The exhaust outlet of a vacuum pump is a short horizontal tube on top of a long, slender pipe. Its front end is open and has nothing to hold it. Design one piece that deals with both, and that also carries a pressure switch.

- Outlet tube: stainless steel 304, 28 mm outside and 24 mm inside. Its front end is square to its axis. The pipe is 20 mm thick and enters from below, 1.5 mm behind that end.
- Support: a flat lug on the inlet manifold, with an M5 thread 22 mm to the right of the tube's axis and at the same height. The lug's face lies 4 mm in front of the tube's end and looks rearward. It ends 30 mm from the tube's axis, where the manifold steps 8 mm rearward.
- The tube and its pipe are made up beforehand, so the thread may be missed by up to half a millimetre.
- Pressure switch: M5 thread 5 mm long, with its own seal. It faces forward and must sense the gas inside the tube.
- Gas: up to 0.5 bar and about 100 °C, at times with condensing vapour; no leak.
- 1,500 a year.

A single flat plate can be lid, bracket and switch mount, because the lug lies just one plate's thickness in front of the tube's end. That makes it 4 mm thick, with no bend.

It is stainless steel 304 like the tube, so it can be welded on gas-tight, and condensate doesn't harm it. The end over the tube is round, with a radius of 15 mm. That leaves a ledge of 1 mm round the 28 mm tube for the weld. Underneath, the pipe stands only 1.5 mm behind the plate, so there the plate's bead has to run over the seam that already joins tube and pipe. At 0.5 bar the gas pushes on it with only 0.05 × 452 mm² = 23 N.

The switch screws into an M5 thread on the tube's axis. In 4 mm of plate it has five turns, and the switch's 5 mm shank reaches through to the gas.

Toward the manifold the plate runs on to 28 mm from the axis, 2 mm short of the manifold's step. Its screw hole is 6 mm wide, so an M5 screw has 0.5 mm of play each way for what the welding shifts.

The outline is laser-cut, the thread tapped, and the edges tumbled.

The part in FreeCAD (millimetres):

```python
"""Outlet stay.

The origin is on the tube's axis, in the face that lies on the lug; x points right and z rearward.
STAY_SCREW_X and OUTLET_X count from the pump's middle.
"""

import math
import FreeCAD as App
import Part
from FreeCAD import Vector

STAY_T = 4
STAY_SCREW_X = -44
OUTLET_X = -66
SWITCH_THREAD = 5

reach = STAY_SCREW_X - OUTLET_X
end = reach + 6
half_width = 15
radius = 8
x, y = end - radius, half_width - radius  # centre of the rounded corners
mid = radius * math.sqrt(0.5)

outline = Part.Wire([
    Part.Arc(Vector(0, half_width, 0), Vector(-half_width, 0, 0), Vector(0, -half_width, 0)).toShape(),
    Part.makeLine(Vector(0, -half_width, 0), Vector(x, -half_width, 0)),
    Part.Arc(Vector(x, -half_width, 0), Vector(x + mid, -y - mid, 0), Vector(end, -y, 0)).toShape(),
    Part.makeLine(Vector(end, -y, 0), Vector(end, y, 0)),
    Part.Arc(Vector(end, y, 0), Vector(x + mid, y + mid, 0), Vector(x, half_width, 0)).toShape(),
    Part.makeLine(Vector(x, half_width, 0), Vector(0, half_width, 0)),
])
stay = Part.Face(outline).extrude(Vector(0, 0, STAY_T))
stay = stay.cut(Part.makeCylinder(6 / 2, STAY_T + 2, Vector(reach, 0, -1)))
stay = stay.cut(Part.makeCylinder(SWITCH_THREAD / 2, STAY_T + 2, Vector(0, 0, -1)))

result = stay
Part.show(result)
```
